- Sacrificial stop for a painting robot's swing. It must absorb about 400 J once, then be replaced with the arm still in place.
- Datum: the floor of a well in the ductile-iron base; heights upward.
- Hole below the datum: 30 mm across, 40 mm deep. The well above is 44 mm across and about 7 mm deep beside the pin.
- A hard steel dog strikes sideways, from 27 mm upward.
- The turret's underside passes at 41 mm.
- Force must stay below about 26 kN, to spare the castings.
- A urethane cap, 20 mm high and 36 mm across, fits over the top. Its bore is made to suit.
- 200 a year, and spares.

This pin has to be weak in the right way: it should bend, not snap. S355 in the normalised state yields early and stretches far.

The pin is 19.5 mm across and 39 mm high, 2 mm under the turret. As it leans away, the dog bears on it with its lower edge, 27 mm up. The pin is weakest at the top of the 1.5 mm bevel at its root, which leaves a lever of 25.5 mm, so it yields at 19.5³/6 × 345 / 25.5 ≈ 17 kN. As the steel hardens to its tensile strength, 470 MPa at the least, the force should rise to some 23 kN. At 20 kN on average, 400 J takes 20 mm of travel, a bend of about 45°. The well leaves 12 mm round the pin, enough for the steel, but its rim pinches the cap's lower edge. Whether the pin bends so far without cracking, and can then be drawn by its tilted thread, must be tested with the cap on, and the force measured.

A 22 mm pin would be too strong: even in the softest S355 it would load the castings with 22³/6 × 470 / 25.5 ≈ 33 kN, about 7 kN more than the 26 kN allowed. The bar matters as much, for S355 may reach 630 MPa, and 31 kN even at 19.5 mm. So the pin is made from bar certified at no more than 520 MPa tensile strength: 19.5³/6 × 520 / 25.5 ≈ 25 kN. The cap's designer is asked for a bore of 19.1 mm, to grip it.

The shank is thicker, 29.96 mm, so the bend stays above the seat and the shank can still be drawn. A 1.5 mm bevel eases the step between them. Both are turned from one bar. An M8 thread in the top takes the puller; it ends well above the root, where the bending is.

The part in build123d (millimetres):

```python
"""Stop pin."""

import math
from typing import NamedTuple
from build123d import *

class Holes(NamedTuple):
    """Like holes in a face; the plane's z points out of it. kind: drill, counterbore, tap or ream. sink: a counterbore's diameter and depth."""
    plane: Plane
    spots: list
    d: float
    depth: float
    kind: str = "drill"
    through: bool = True
    sink: tuple = (0, 0)


class Seat(NamedTuple):
    """A round machined face or bore. core: the diameter that is open already. lead: the chamfer at the mouth of a fit."""
    plane: Plane
    d: float
    depth: float = 0
    core: float = 0
    lead: float = 0


class Flat(NamedTuple):
    """A machined face within an outline."""
    plane: Plane
    corners: list


class Slot(NamedTuple):
    """A milled slot that lies along the plane's x."""
    plane: Plane
    length: float
    width: float
    depth: float


def oblong(x0, x1, y0, y1, r=0):
    return [(x0, y0, r), (x1, y0, r), (x1, y1, r), (x0, y1, r)]


def above(z, x=0, y=0):
    return Plane((x, y, z), (1, 0, 0), (0, 0, 1))


def tapped(plane, spots, size, depth, through=False):
    return Holes(plane, spots, size, depth, "tap", through)


PITCH = {3: 0.5, 4: 0.7, 5: 0.8, 6: 1, 8: 1.25, 10: 1.5, 16: 2}
STOCK = 3
SLIP = 0.04
LEAD = 0.5
DOG_SHANK = 40
PIN_D = 19.5  # in S355 bar of at most 520 MPa tensile strength, to bend below 26 kN
PIN_HEIGHT = 39
PIN_SHANK_D = 30


def puller_thread(z):
    return [tapped(above(z), [(0, 0)], 8, 12)]


STOP_PIN = [(0, -DOG_SHANK), ((PIN_SHANK_D - SLIP) / 2, -DOG_SHANK, -1), ((PIN_SHANK_D - SLIP) / 2, 0, -LEAD), (PIN_D / 2, 0, -1.5), (PIN_D / 2, PIN_HEIGHT, -1), (0, PIN_HEIGHT)]


def rounded(corners):
    """Each corner (x, y, radius) as (entry, middle, exit) of its arc. A negative radius is a chamfer; that and a sharp corner have no middle."""
    out = []
    for k, corner in enumerate(corners):
        here, radius = Vector(corner[:2]), corner[2] if len(corner) > 2 else 0
        back, ahead = ((Vector(corners[j % len(corners)][:2]) - here).normalized() for j in (k - 1, k + 1))
        if radius > 0:
            half = math.radians(back.get_angle(ahead)) / 2
            leg, middle = radius / math.tan(half), here + (back + ahead).normalized() * (radius / math.sin(half) - radius)
        else:
            leg, middle = -radius, None
        out.append((here + back * leg, middle, here + ahead * leg))
    return out


def outline(corners):
    """The face within corners (x, y) or (x, y, radius)."""
    turns, edges = rounded(corners), []
    for (entry, middle, leave), (following, _, _) in zip(turns, turns[1:] + turns[:1]):
        if middle is not None:
            edges.append(Edge.make_three_point_arc(entry, middle, leave))
        elif (leave - entry).length > 1e-6:
            edges.append(Edge.make_line(entry, leave))
        if (following - leave).length > 1e-6:
            edges.append(Edge.make_line(leave, following))
    face = Face(Wire(edges))
    return face if face.normal_at().Z > 0 else outline(corners[::-1])


def turn(profile, plane=Plane.XY, mode=Mode.ADD, arc=360):
    """Revolves corners (radius, z) about the plane's z."""
    revolve(plane.location * (Plane.XZ * outline(profile)), Axis(plane.origin, plane.z_dir), arc, mode=mode)


def hole_profile(holes):
    r, (sink_d, sunk) = holes.d / 2, holes.sink
    mouth = [(0, 1), (sink_d / 2, 1), (sink_d / 2, -sunk), (r, -sunk)] if sunk else [(0, 1), (r, 1)]
    if holes.kind == "tap" and not holes.through:
        core, end = (holes.d - PITCH[holes.d]) / 2, holes.depth + 2 * PITCH[holes.d]
        return mouth + [(r, -holes.depth), (core, -holes.depth), (core, -end), (0, -end - 0.36 * core)]
    end = holes.depth + 0.5 * holes.through
    return mouth + [(r, -end), (0, -end)]


def cutters(cut):
    if isinstance(cut, Flat):
        return [Solid.extrude(cut.plane * outline(cut.corners), cut.plane.z_dir * 2 * STOCK)]
    if isinstance(cut, Slot):
        x, r = cut.length / 2, cut.width / 2
        return [Solid.extrude(cut.plane.offset(1) * outline(oblong(-x, x, -r, r, r)), cut.plane.z_dir * -(cut.depth + 1))]
    if isinstance(cut, Seat):
        r = cut.d / 2
        mouth = [(r + cut.lead, 2 * STOCK), (r + cut.lead, 0), (r, -cut.lead)] if cut.lead else [(r, 2 * STOCK)]
        profile, spots = [(0, 2 * STOCK), *mouth, (r, -cut.depth), (0, -cut.depth)], [(0, 0)]
    else:
        profile, spots = hole_profile(cut), cut.spots
    tool = Solid.revolve(Plane.XZ * outline(profile), 360, Axis.Z)
    return [place * tool for place in places(cut.plane, spots)]


def machine(cuts):
    """Cuts faces and seats, and then holes and slots, from the part that is being built."""
    for kinds in ((Flat, Seat), (Holes, Slot)):
        if tools := [tool for cut in cuts if isinstance(cut, kinds) for tool in cutters(cut)]:
            add(tools, mode=Mode.SUBTRACT)


def places(plane, spots):
    return [plane.location * Pos(x, y) for x, y in spots]


profile = STOP_PIN
holes = puller_thread(PIN_HEIGHT)

with BuildPart() as piece:
    turn(profile)
    machine(holes)

result = piece.part
```
